Carries the drive from a servo motor's pinion to the next wheel. Heights from the gear deck, z 0.

- Runs free on a hardened 0.5 mm pin and is lowered onto it from above.
- Driven by: 9 teeth, module 0.12, 20°, shift 0.62, tip 1.42 mm, z 0 to 1.15, at 2.58 mm centres. Reduction 34:9.
- Drives: 51 teeth, module 0.12, 20°, tip 6.22 mm, z 0 to 0.45, at 3.66 mm centres. Reduction 51:10.
- Round the pin the deck has a well 2.2 mm across, with walls 0.5 mm high. The ceiling is at z 1.3, and end play must be 0.06 mm.
- About 10 mN m at stall; 14,600 rpm unloaded; greased.
- One per servo, 5,000 servos a year.

The next wheel lies right on the deck, so the 10-tooth pinion must be at the bottom and the 34-tooth wheel above it. The wheel starts at z 0.65, clear of both the next wheel and the well's walls.

The wheel is 4.2 mm across with a 0.4 mm face. A small hub, 1.22 mm across, rises from it to z 1.24. It leaves the 0.06 mm of end play and rubs at a small radius, which matters at this speed.

The pinion is shifted by 0.55, which leaves 0.27 mm of rim over the 0.52 mm bore, slightly more than one tooth depth. The bore has a 0.1 mm lead-in at its foot, to find the pin.

Wheel and pinion touch, so no hob could run out between them. They are moulded as one from 16MnCr5 powder, reamed and case hardened.

The model, in build123d:

```python
"""First gear."""

import math
from collections import namedtuple
from build123d import *

UPPER_SEAM = 13.8
MOTOR_AT = (8.1, 1.0)
TIP_CLEARANCE, ROOT_ROUND, FULL_ROUND = 0.2, 0.3, 0.5  # in modules; the second wheel's wide gaps take the full round
Mesh = namedtuple("Mesh", "module pressure pinion wheel shift pinion_d wheel_d face backlash wheel_round", defaults=[ROOT_ROUND])
MESHES = [
    Mesh(0.12, 20, 9, 34, 0.62, 1.42, 4.2, 0.4, 0.03),  # motor pinion to first gear
    Mesh(0.12, 20, 10, 51, 0.55, 1.54, 6.22, 0.45, 0.025, FULL_ROUND),  # first gear to second
    Mesh(0.15, 25, 13, 44, 0.55, 2.38, 6.91, 0.7, 0.02),  # second gear to third
    Mesh(0.18, 25, 16, 32, 0.4, 3.38, 5.99, 1.3, 0.015),  # third gear to fourth
    Mesh(0.2, 25, 12, 30, 0.5, 2.96, 6.52, 3.0, 0.01),  # fourth gear to output
]
HUB_H, HUB_WALL, WHEEL_GAP = 0.1, 0.35, 0.2
END_PLAY = 0.06
RUN_PLAY = 0.02
CLOSE_PLAY = 0.01
MAIN_PIN_REACH, MAIN_PIN_TURN = 4.35, -4  # from the output axis, turned away from the motor
MAIN_PIN_D = 1.0
SHORT_PIN_D = 0.5
OUTPUT_AT = (0.0, 0.0)
MAIN_PIN_AT = (MAIN_PIN_REACH * math.cos(math.radians(MAIN_PIN_TURN)), MAIN_PIN_REACH * math.sin(math.radians(MAIN_PIN_TURN)))
CENTRES = [mesh.module * (mesh.pinion + mesh.wheel) / 2 for mesh in MESHES[:2]] + [MAIN_PIN_REACH] * 3
LEVELS = [UPPER_SEAM + sum(mesh.face + WHEEL_GAP for mesh in MESHES[1:k]) for k in range(1, len(MESHES))]
WHEEL_FOOT = [LEVELS[1], *LEVELS]
WHEEL_TOP = [foot + mesh.face for foot, mesh in zip(WHEEL_FOOT, MESHES)]


def meeting_point(a, from_a, b, from_b):
    """The point at these distances from a and b, to the right of the line from a to b."""
    span = math.dist(a, b)
    angle = math.atan2(b[1] - a[1], b[0] - a[0]) - math.acos((from_a**2 + span**2 - from_b**2) / (2 * from_a * span))
    return (a[0] + from_a * math.cos(angle), a[1] + from_a * math.sin(angle))


SHORT_PIN_AT = meeting_point(MAIN_PIN_AT, CENTRES[1], MOTOR_AT, CENTRES[0])
AXES = [MOTOR_AT, SHORT_PIN_AT, MAIN_PIN_AT, OUTPUT_AT, MAIN_PIN_AT, OUTPUT_AT]
SPINDLE_BORE = 1.75
SPINDLE_ROOT_R = 0.2
PILOT_D, PILOT_DEPTH = 2.45, 0.3  # the third gear sits over the bush's neck before the spindle comes
ROOM_CEILING = 15.1
SECOND_FLOOR = WHEEL_FOOT[1] - HUB_H
GEARS = [
    (UPPER_SEAM, ROOM_CEILING - END_PLAY, SHORT_PIN_D + RUN_PLAY, 0.1),
    (SECOND_FLOOR, WHEEL_FOOT[3], MAIN_PIN_D + RUN_PLAY, 0.15),
    (WHEEL_FOOT[2], WHEEL_FOOT[4], SPINDLE_BORE, SPINDLE_ROOT_R),
    (WHEEL_FOOT[3], WHEEL_TOP[4], MAIN_PIN_D + CLOSE_PLAY, 0.15),
]
THIN_LEAD_IN = 0.15
ON_FOOT = (Align.CENTER, Align.CENTER, Align.MIN)
FROM_BELOW = Location((0, 0, 0), (180, 0, 0))


def level(z):
    return Plane.XY.offset(z)


def involute(angle):
    return math.tan(angle) - angle


def teeth(mesh, count, shift, tip_r, root_r, root_round=ROOT_ROUND):
    """An involute spur gear with round roots and a tooth on +X."""
    pressure, pitch_r = math.radians(mesh.pressure), mesh.module * count / 2
    base_r = pitch_r * math.cos(pressure)
    thickness = mesh.module * (math.pi / 2 + 2 * shift * math.tan(pressure)) - mesh.backlash / 2

    def flank(r, tooth, side):
        half = thickness / (2 * pitch_r) + involute(pressure) - involute(math.acos(min(1, base_r / r)))
        angle = 2 * math.pi * tooth / count + side * half
        return Vector(r * math.cos(angle), r * math.sin(angle))

    start_r = max(base_r, root_r + root_round * mesh.module)
    radii = [start_r + (tip_r - start_r) * share for share in (0, 0.1, 0.3, 0.6, 1)]
    edges = []
    for k in range(count):
        edges.append(Edge.make_spline([flank(r, k, -1) for r in radii]))
        edges.append(Edge.make_line(flank(tip_r, k, -1), flank(tip_r, k, 1)))
        edges.append(Edge.make_spline([flank(r, k, 1) for r in radii[::-1]]))
        edges.append(Edge.make_three_point_arc(flank(start_r, k, 1), flank(root_r, k + 0.5, 0), flank(start_r, k + 1, -1)))
    outline = Face(Wire(edges))
    return outline if outline.normal_at().Z > 0 else -outline


def pinion_teeth(k):
    mesh = MESHES[k]
    return teeth(mesh, mesh.pinion, mesh.shift, mesh.pinion_d / 2, CENTRES[k] - mesh.wheel_d / 2 - TIP_CLEARANCE * mesh.module)


def wheel_teeth(k):
    """The wheel's shift takes up what the pinion's leaves of the centre distance."""
    mesh = MESHES[k]
    pressure, mean_count = math.radians(mesh.pressure), (mesh.pinion + mesh.wheel) / 2
    working = math.acos(mesh.module * mean_count * math.cos(pressure) / CENTRES[k])
    shift = (involute(working) - involute(pressure)) * mean_count / math.tan(pressure) - mesh.shift
    return teeth(mesh, mesh.wheel, shift, mesh.wheel_d / 2, CENTRES[k] - mesh.pinion_d / 2 - TIP_CLEARANCE * mesh.module, mesh.wheel_round)


def bore_mouth(k):
    """Where a gear's bore has its lead-in: a pin enters from below, the output's spindle from above."""
    foot, top, _, _ = GEARS[k]
    return Location((0, 0, top - foot)) if AXES[k + 1] == OUTPUT_AT else FROM_BELOW


k = 0
bored = True

foot, top, bore, lead_in = GEARS[k]
wheel_foot, wheel_top = WHEEL_FOOT[k] - foot, WHEEL_TOP[k] - foot
with BuildPart() as gear:
    with BuildSketch(level(wheel_foot)):
        add(wheel_teeth(k))
    extrude(amount=MESHES[k].face)
    pinion_below = WHEEL_FOOT[k + 1] < WHEEL_FOOT[k]
    with BuildSketch(level(0 if pinion_below else wheel_top)):
        add(pinion_teeth(k + 1))
    extrude(amount=wheel_foot if pinion_below else top - WHEEL_TOP[k])
    if wheel_foot:
        with Locations((0, 0, wheel_top if pinion_below else 0)):
            Cylinder(bore / 2 + HUB_WALL, top - WHEEL_TOP[k] if pinion_below else wheel_foot, align=ON_FOOT)
    if AXES[k + 1] == OUTPUT_AT:
        Cylinder(PILOT_D / 2, PILOT_DEPTH, align=ON_FOOT, mode=Mode.SUBTRACT)
        Cone(PILOT_D / 2 + THIN_LEAD_IN, PILOT_D / 2, THIN_LEAD_IN, align=ON_FOOT, mode=Mode.SUBTRACT)
    if bored:
        with Locations(bore_mouth(k)):
            CounterSinkHole(bore / 2, bore / 2 + lead_in, counter_sink_angle=90)

result = gear.part
```
